All lines between a towing vehicle and one side of a rail trolley unplug at a single panel. It hangs below the underside of the trolley's end tube, 50 mm wide with a 2 mm wall, and may reach 80 mm down; its outer edge must not pass the frame's side. The tube ends 50 mm short of that side, against a side beam of the same section, whose underside is level with its own. It carries one M16 x 1.5 supply socket (hexagon 19 mm), two M16 x 1.5 probe sockets (flange 28 mm), four M10 hose couplings and two M12 x 1 sensor feed-throughs (hexagons 14 mm). Every one has a threaded shank and is screwed in from the vehicle's side. A snagged cable can pull with 200 N. Expect rain, spray and stones. The trolley has one panel at its left and one at its right, in mirrored positions, so 24 are needed a year.

Nine fittings must share one small panel, each with room for a spanner. I use 6 mm S235, laser cut, welded by its top edge under the tube and the side beam, where the bead between those two is first ground flush, and tapped afterwards. Threads in the plate do away with nuts behind it, and 6 mm gives an M16 x 1.5 shank four turns.

The plate is 116 x 56 mm. Hose couplings stand in the upper row, 22 mm apart, and the three large sockets in the lower row, 30 mm apart, which leaves 2 mm between the 28 mm flanges. The rows are 26 mm apart. Both sensor feed-throughs stand one above the other at one end. At 22 mm apart there is no room for the head of an open-ended 14 mm spanner, about 30 mm wide, so the fittings are tightened with deep sockets. The 14 mm one may be 20 mm outside at most: it then clears the tube by 2 mm and the supply socket's hexagon by 1 mm.

All holes go straight through, so the same plate, turned back to front, serves the opposite side.

A 200 N pull on a lower socket acts 38 mm below the weld: 7.6 N·m on a modulus of 696 mm³, or 11 MPa. Through the upper row, 26 mm above that socket, the holes leave 64 mm of the width: 5.2 N·m on 384 mm³, or 14 MPa. The 2 mm wall above the weld has the most to bear. Half the moment goes to each side of the plate, and if the 66 mm under the end tube took it all, that would be 3.8 N·m on 44 mm³, or 86 MPa. S235 yields at 235 MPa, so all three hold.

The part in FreeCAD (millimetres):

```python
"""Connector plate. Sockets for supply, probes and two sensors, and couplings for air and water

It lies flat, centred on the origin: y is up, with the welded edge at y = 28, and x runs toward the frame's side.
FRAME_Z, the tube's underside, and the other heights named _Z are above the rail top; values named _Y are places along x.
NOZZLE_THREAD is the thread of the hose couplings."""

import FreeCAD as App
import Part
from FreeCAD import Vector

Z = Vector(0, 0, 1)
FRAME_Z = 250
PANEL = (116, 56, 6)
SOCKET_PITCH, SOCKET_Z, COUPLING_PITCH, COUPLING_Z = 30, 212, 22, 238
PANEL_Z = FRAME_Z - PANEL[1] / 2
FEED_Y, *COUPLING_Y = [k * COUPLING_PITCH for k in range(-2, 3)]
SOCKET_Y = [COUPLING_Y[0] + k * SOCKET_PITCH for k in range(3)]  # the supply, then the two probes
SOCKET_THREAD = 16
FEED_THREAD = 12
NOZZLE_THREAD = 10


def holes(places, diameter, depth):
    """Plain holes down from each place."""
    return [Part.makeCylinder(diameter / 2, depth, place, -Z) for place in places]


def on(z, points):
    return [Vector(x, y, z) for x, y in points]


def plate(size, radius=2):
    """A flat rectangle that stands on z = 0."""
    box = Part.makeBox(*size, Vector(-size[0] / 2, -size[1] / 2, 0))
    corners = [e for e in box.Edges if e.BoundBox.ZLength > size[2] / 2]
    return box.makeFillet(radius, corners)


part = plate(PANEL)
cutters = holes(on(PANEL[2], [(x, SOCKET_Z - PANEL_Z) for x in SOCKET_Y]), SOCKET_THREAD, PANEL[2])
cutters += holes(on(PANEL[2], [(x, COUPLING_Z - PANEL_Z) for x in COUPLING_Y]), NOZZLE_THREAD, PANEL[2])
cutters += holes(on(PANEL[2], [(FEED_Y, z - PANEL_Z) for z in (COUPLING_Z, SOCKET_Z)]), FEED_THREAD, PANEL[2])

result = part.cut(cutters)
Part.show(result)
```
